A glass shower door swings to 90 degrees and must then land softly on its metal upright. This strip is the stop. Positions are measured from the door's pivot axis.

1. At 90 degrees the door's flat flank lies 12 mm behind the axis. The upright's front face lies 14.5 mm behind it, and its outer edge 16.3 mm to the side.
2. A slot in that face, centred 12.8 mm to the side, has a mouth 2.3 mm wide and 1.4 mm deep, and a pocket 4.2 mm wide and 2.3 mm deep.
3. Someone pushing the open door at its handle gives 45 N m about the pivot. Metal must not touch metal.
4. The flank is 1,964 mm high, the upright 1,980 mm.
5. Steam, soap and cleaners; replaceable without tools.
6. Four per enclosure: 80,000 a year.

The torque is fixed, so the force falls as the contact moves away from the pivot. I put the crown at the upright's outer edge, about 15 mm out: 45,000 / 15 = 3 kN. Spread over the door's whole height that is only 1.5 N per mm, which a narrow rubber rib can take; a few separate studs would be crushed.

The strip is extruded EPDM, 50 Shore A, cut to 1,980 mm. It fills the 2.5 mm between face and flank. The crown is 2 mm wide before its edges are rounded by 0.5 mm, and the rib broadens to 5.3 mm at its root so that it doesn't fold over. Pressure on the crown starts near 1.2 MPa and falls as the rubber spreads. Whether it keeps the metal apart at full load is to be tested.

An arrow foot with a 2 mm neck and a 3.6 mm head snaps into the slot and pulls out by hand.

The model, in CadQuery:

```python
"""Buffer."""

import math

import cadquery as cq

HEIGHT = 2000
PROFILE_W = 36
WALL = 1.4
PLAY = 0.3
EDGE_R = 0.5
INNER_W = PROFILE_W - 2 * (WALL + PLAY)
STILE_R = 12
BUFFER_T = 2.5
BUFFER_Y = 12.8
BUFFER_CROWN = 2
JAMB_LIP = STILE_R + BUFFER_T
BARB_NECK = 2
BARB_W = 3.6
BARB_L = 2
BRACKET_T = 10
JAMB_H = HEIGHT - 2 * BRACKET_T


def add_barb(body, x, y):
    """An arrow foot on the body, which snaps into a slot of the jamb whose mouth lies at x, y."""
    base = BARB_W / 2
    tip = base - BARB_L / math.tan(math.radians(60))
    arrow = (
        cq.Workplane("XY", origin=(x - WALL, y, 0))
        .polyline([(0, -base), (0, base), (-BARB_L, tip), (-BARB_L, -tip)])
        .close()
        .extrude(JAMB_H)
    )
    neck = (
        cq.Workplane("XY", origin=(x - WALL, y, 0))
        .rect(WALL + 0.5, BARB_NECK, centered=(False, True))
        .extrude(JAMB_H)
    )
    return body.union(neck).union(arrow)


def buffer():
    """A soft rib on the jamb's lip, which stops the open leaf over the stile's whole length."""
    edge = INNER_W / 2
    rib = (
        cq.Workplane("XY")
        .polyline([
            (-JAMB_LIP, BUFFER_Y - BARB_W / 2),
            (-STILE_R, edge - BUFFER_CROWN),
            (-STILE_R, edge),
            (-JAMB_LIP, edge),
        ])
        .close()
        .extrude(JAMB_H)
        .edges("|Z and >X")
        .fillet(EDGE_R)
    )
    return add_barb(rib, -JAMB_LIP, BUFFER_Y)


result = buffer()
```
